- The upper of two plates, 50 mm apart, that hold a quadcopter's four arms.
- Datum: frame centre. The arms lie at -45°, 45°, 135° and 225°.
- Arm clamps stand at radii 97 and 141 mm. Each has M4 threads 16 mm to both sides of the arm's axis.
- At radius 97 mm, on each axis, an M4 screw from above must reach the arm tube.
- Pinch screws lie below, 24 mm beside the axis at both radii: clockwise of the arms at -45° and 135°, anticlockwise of the others. Their 2.5 mm key comes from above.
- A circuit board of 110 x 122 mm lies centred below; its plugs are fitted by hand from above.
- Room: 157 mm from the centre on the diagonals, 127 mm sideways at the middle. Cover posts 9 mm across stand at (±34, ±152).
- Load: each arm pushes or pulls with 1.4 kN in the plate's plane.
- Damp, outdoors; 2,000 a year.

Since the load lies in its plane, this can be a flat 2.5 mm sheet of 6061, cut by laser, tumbled and anodised. No die is needed.

A central hatch of 116 x 140 mm with 45 mm corners lets a hand reach every plug on the board. The big corner radii leave metal where the arm clamps are screwed on. Four windows take out more weight. The narrowest strip, between the hatch and an end window, is 14 mm wide: 1.4 kN over 14 x 2.5 mm is 40 MPa, far below the alloy's 275 MPa or so.

Holes of 4.5 mm take the sixteen clamp screws and the four that reach the tubes. Eight 5 mm holes let the key through to the pinch screws, so an arm can be loosened with the plate in place. The ends stop at y = ±140 mm, clear of the cover's posts.

The part in CadQuery (millimetres):

```python
"""Upper plate. Its underside is at z = 0, 25 mm above the frame centre."""

import math
import cadquery as cq

ARM_ANGLES = (-45, 45, 135, 225)
CLEARANCE = {3: 3.4, 4: 4.5, 5: 5.5}  # ISO 273 medium holes
SHELL_PLAN = ((0, -187, 30), (42, -173, 100), (92, -136, 60), (139, -89, 14), (129, 0, 400), (137, 91, 14), (92, 136, 60), (48, 168, 80), (0, 177, 100))  # x, y, corner radius
PLATE_T, PLATE_INSET, PLATE_END = 2.5, 5.5, 140
HATCH_W, HATCH_L, HATCH_R = 116, 140, 45
UPPER_WINDOWS = ((0, 104, 70, 40), (0, -104, 70, 40), (92, 0, 36, 52), (-92, 0, 36, 52))
CLAMP_SCREW_X = 16
CLAMP_RADII = (97, 141)
LUG_SCREW_X = 24
KEY_HOLE = 5
LUG_SIDES = (-1, 1, -1, 1)  # where each arm's pinch screws lie: 1 is anticlockwise of it, -1 clockwise


def on_arm(a, r, y=0):
    """The point r out along the arm at angle a, and y to its left."""
    c, s = math.cos(math.radians(a)), math.sin(math.radians(a))
    return (r * c - y * s, r * s + y * c)


def rounded(corners, inset=0):
    """The outline through (x, y, radius), anticlockwise, moved in by inset."""
    ends = []
    for a, b, c in zip(corners[-1:] + corners, corners, corners[1:] + corners[:1]):
        u = cq.Vector(b[0] - a[0], b[1] - a[1]).normalized()
        v = cq.Vector(c[0] - b[0], c[1] - b[1]).normalized()
        turn = math.atan2(u.cross(v).z, u.dot(v))
        inward = cq.Vector(-u.y - v.y, u.x + v.x).normalized()
        point = cq.Vector(b[0], b[1]) + inward * (inset / math.cos(turn / 2))
        r = b[2] - inset * math.copysign(1, turn)
        reach = r * math.tan(abs(turn) / 2)
        middle = point + inward * math.copysign(r / math.cos(turn / 2) - r, turn)
        ends.append((point - u * reach, middle, point + v * reach))
    outline = cq.Workplane("XY").moveTo(ends[-1][2].x, ends[-1][2].y)
    for start, middle, end in ends:
        outline = outline.lineTo(start.x, start.y).threePointArc((middle.x, middle.y), (end.x, end.y))
    return outline.close()


def window(x, y, w, length, r):
    return cq.Workplane("XY").center(x, y).rect(w, length).extrude(PLATE_T).edges("|Z").fillet(r)


SHELL_OUTLINE = [*SHELL_PLAN, *((-x, y, r) for x, y, r in SHELL_PLAN[-2:0:-1])]


def clamp_screws():
    return [on_arm(a, r, y) for a in ARM_ANGLES for r in CLAMP_RADII for y in (-CLAMP_SCREW_X, CLAMP_SCREW_X)]


TUBE_PINS = [on_arm(a, CLAMP_RADII[0]) for a in ARM_ANGLES]  # a screw's end stands in a hole of each arm tube and keeps it from turning and sliding out


def lug_screws():
    return [on_arm(a, r, side * LUG_SCREW_X) for a, side in zip(ARM_ANGLES, LUG_SIDES) for r in CLAMP_RADII]


def frame_plate(windows):
    """What both centre plates share."""
    plate = (
        rounded(SHELL_OUTLINE, PLATE_INSET)
        .extrude(PLATE_T)
        .intersect(cq.Workplane("XY").box(400, 2 * PLATE_END, PLATE_T, centered=(True, True, False)))
        .edges("|Z")
        .edges(">Y or <Y")
        .fillet(6)
    )
    for x, y, w, length in windows:
        plate = plate.cut(window(x, y, w, length, 10))
    return plate.pushPoints(clamp_screws()).circle(CLEARANCE[4] / 2).cutBlind(PLATE_T)


result = (
    frame_plate(UPPER_WINDOWS)
    .cut(window(0, 0, HATCH_W, HATCH_L, HATCH_R))
    .pushPoints(TUBE_PINS)
    .circle(CLEARANCE[4] / 2)
    .cutBlind(PLATE_T)
    .pushPoints(lug_screws())  # a key reaches the arm clamps' pinch screws
    .circle(KEY_HOLE / 2)
    .cutBlind(PLATE_T)
)
```
